Inside a robot's wrist a mitre gear's shaft needs a carrier that can be built on a bench, and whose outside also serves as the wrist's pivot in the forearm's right tine. Distances run outward from the wrist centre along the tilt axis: the housing has a 68 mm bore and a face at 66 with six M6 threads on an 82 circle; the shaft has 6005 bearings (25 x 47 x 12) at 50 to 62 and 110 to 122, with a 30 mm collar between. A 100 x 140 x 20 ball bearing at 74 to 94 carries 11.5 kN at rest and 25 kN at peaks. Grease on the gear's side must not reach the dry belt beyond; 300 a year.

One turned body in C45 keeps both shaft bearings and the outer journal on one axis. A 68 mm spigot enters the housing, and behind it the outside is ground to 100 for the large bearing.

Both ends are bored 47. The inner bearing rests on a shoulder at 62 and takes the gear's thrust. The outer shoulder stands 0.2 short of the shaft's collar, which gives that bearing room to float, so that the two never fight over length. Its seat is bored to H6, 47.000 to 47.016, in which the ring can slide; K6, which holds the inner one, could grip it by up to 0.013.

Just behind the inner bearing a 42 mm seat holds a lip seal on the shaft's collar, and an O-ring groove in the spigot closes the outside path. Grease therefore stays with the gears.

The six screws must pass under the large bearing, so their counterbores run 36 deep from the outer end. That leaves 20 mm under the heads, and an M6 x 30 reaches 10 into the housing.

The part in OpenSCAD (millimetres):

```openscad
// Bevel cartridge.

$fn = 180;
eps = 0.1;

LEAD_IN = 1;  // chamfer at the ends of the outside
BREAK = 0.5;  // chamfer at the mouths of the bore
EASY = 0.04;

CLEARANCE = 6.6;  // M6
COUNTERBORE = 11;

CORD = 3;
MITRE_BACK = 50;
PLATE_SEAT = 100;
MOTOR_COLLAR = 22;
SUPPORT_BEARING = [100, 140, 20];
TILT_HALF = 66;
CARTRIDGE_SPIGOT = 68;
CARTRIDGE_SCREWS = [for (k = [0:5]) 41 * [cos(30 + 60 * k), sin(30 + 60 * k)]];

BEARING_6005 = [25, 47, 12];
DRIVE_PLANE = PLATE_SEAT + MOTOR_COLLAR;
SHAFT_COLLAR = [MITRE_BACK + BEARING_6005[2], DRIVE_PLANE - BEARING_6005[2]];
CARTRIDGE_D = SUPPORT_BEARING[0] + 0.01;  // k5
CARTRIDGE_BORE = BEARING_6005[1] - 0.005;  // K6
FLOAT_BORE = BEARING_6005[1] + 0.008;  // H6, in which the far bearing's ring slides
CARTRIDGE_SHOULDERS = [SHAFT_COLLAR[0], SHAFT_COLLAR[1] - 0.2];  // the gear's thrust lies on the first, and the far bearing floats
SHAFT_SEAL = [30, 42, 7];
SHAFT_WAY = 37;
SEAL_FLOOR = CARTRIDGE_SHOULDERS[0] + 10;

seat = TILT_HALF;  // where the flange begins
sunk = 36;  // the counterbores' depth

function reversed(points) = [for (i = [len(points) - 1:-1:0]) points[i]];

function cartridge_outside() =
    let (spigot = (CARTRIDGE_SPIGOT - EASY) / 2, flange = CARTRIDGE_D / 2)
    [
        [spigot - LEAD_IN, MITRE_BACK],
        [spigot, MITRE_BACK + LEAD_IN],
        [spigot, seat],
        [flange, seat],
        [flange, DRIVE_PLANE - LEAD_IN],
        [flange - LEAD_IN, DRIVE_PLANE]
    ];

function cartridge_inside() =
    let (
        bore = CARTRIDGE_BORE / 2,
        float_bore = FLOAT_BORE / 2,
        seal = SHAFT_SEAL[1] / 2,
        way = SHAFT_WAY / 2,
        near = CARTRIDGE_SHOULDERS[0],
        far = CARTRIDGE_SHOULDERS[1]
    )
    [
        [bore + BREAK, MITRE_BACK],
        [bore, MITRE_BACK + BREAK],
        [bore, near],
        [seal + 0.5, near],
        [seal, near + 1],
        [seal, SEAL_FLOOR],
        [way, SEAL_FLOOR],
        [way, far - 1],
        [way + 1, far],
        [float_bore, far],
        [float_bore, DRIVE_PLANE - BREAK],
        [float_bore + BREAK, DRIVE_PLANE]
    ];

// The O-ring's
module cartridge_groove() {
    translate([0, 0, seat - 8])
        difference() {
            cylinder(h = 4, r = CARTRIDGE_SPIGOT / 2 + 0.5);
            translate([0, 0, -eps])
                cylinder(h = 4 + 2 * eps, r = CARTRIDGE_SPIGOT / 2 - 0.8 * CORD);
        }
}

module screw_hole() {
    translate([0, 0, seat - 1])
        cylinder(h = DRIVE_PLANE - seat + 1 + eps, d = CLEARANCE);
    translate([0, 0, DRIVE_PLANE - sunk])
        cylinder(h = sunk + eps, d = COUNTERBORE);
}

difference() {
    rotate_extrude()
        polygon(concat(cartridge_outside(), reversed(cartridge_inside())));
    for (p = CARTRIDGE_SCREWS)
        translate(p) screw_hole();
    cartridge_groove();
}
```
